Four keys on a mower's panel are pressed through a flexible film, but their switches sit well below it on the circuit board. One part must carry all four pushes down. Heights are from the board's face.

- Switches: four in a row, 24.4 mm apart, 5 mm high, each pressed at its middle.
- Panel: underside at 11.7 mm, top at 14.3 mm, where the film lies.
- Panel openings: 16.6 × 19.6 mm at the top and 0.1 mm less at the underside, with rounded corners, one over each switch.
- A display starts 16 mm from the row's centre line, on one side.
- No switch may be held down at rest, and the part must not push board and panel apart.
- Each key must return by itself and leave its neighbours alone.
- It is located by the openings, without fasteners. 20,000 needed a year.

Four separate plungers would need guides and springs. A single silicone mat does both jobs, since its own skin brings the keys back, and it is pressed in one simple mould.

The mat is a hollow box, 21 × 96 mm, which stays clear of the display. Its 1.6 mm side walls stand on the board and reach 11.7 mm, just touching the panel without being squeezed. The roof is only 0.7 mm thick, so it gives round each key, and 6.6 mm of it between keys keeps a push local.

Each key rises through its opening to 14.3 mm, level with the film's underside. At about 14.8 × 17.8 mm it has some 0.9 mm of room on every side. It is hollow too, with a roof 1.6 mm thick. From its middle a tapered peg, 4 mm at the root, reaches down to 5.2 mm. The 0.2 mm left above the switch keeps it released at rest.

CAD program (CadQuery, mm):

```python
"""Keypad. z = 0 is the display board's face. The mat stands on it unsqueezed, and leads each key's push from the overlay to its switch."""

import math
import cadquery as cq

DRAFT = 1  # degrees on moulded walls
PIN_DRAFT = 0.6  # degrees on bosses, ribs and bores


def tan(degrees):
    return math.tan(math.radians(degrees))


def peg(d, z0, z1, y=0):
    """A boss, d across at z0, that narrows down toward z1."""
    high = z0 - z1
    cone = cq.Solid.makeCone(d / 2, d / 2 - high * tan(PIN_DRAFT), high, cq.Vector(0, y, z0), cq.Vector(0, 0, -1))
    return cq.Workplane(obj=cone)


def pad(length, width, z0, z1, inset=0, radius=0, y=0):
    """A rounded oblong body, moved inward by inset at z0, that narrows toward z1 by its draft."""
    sections = [
        cq.Sketch()
        .rect(length - 2 * i, width - 2 * i)
        .vertices()
        .fillet(radius - i)
        .moved(cq.Location(cq.Vector(0, y, z)))
        for z, i in ((z0, inset), (z1, inset + (z1 - z0) * tan(DRAFT)))
    ]
    return cq.Workplane("XY").placeSketch(*sections).loft(ruled=True)


DECK_WALL = 2.6
PANEL_Z = 224.3
KEYS, KEY = [(k - 1.5) * 24.4 for k in range(4)], (16, 19)
DISPLAY_BOARD_Z, BOARD = 208.4, 1.6
KEY_R = 4
SWITCH_HIGH, SWITCH_GAP, KEY_MAT = 5, 0.2, (21, 96)
MAT_HIGH = PANEL_Z - DECK_WALL - DISPLAY_BOARD_Z - BOARD

keypad = pad(*KEY_MAT, 0, MAT_HIGH, radius=3)
for y in KEYS:
    keypad = keypad.union(pad(*KEY, MAT_HIGH - 0.5, MAT_HIGH + DECK_WALL, 0.6, KEY_R, y))

keypad = keypad.cut(pad(*KEY_MAT, 0, MAT_HIGH - 0.7, 1.6, 3))
for y in KEYS:
    keypad = keypad.cut(pad(*KEY, MAT_HIGH - 2, MAT_HIGH + 1, 2.2, KEY_R, y))

for y in KEYS:
    keypad = keypad.union(peg(4, MAT_HIGH + 1.5, SWITCH_HIGH + SWITCH_GAP, y))

result = keypad
```
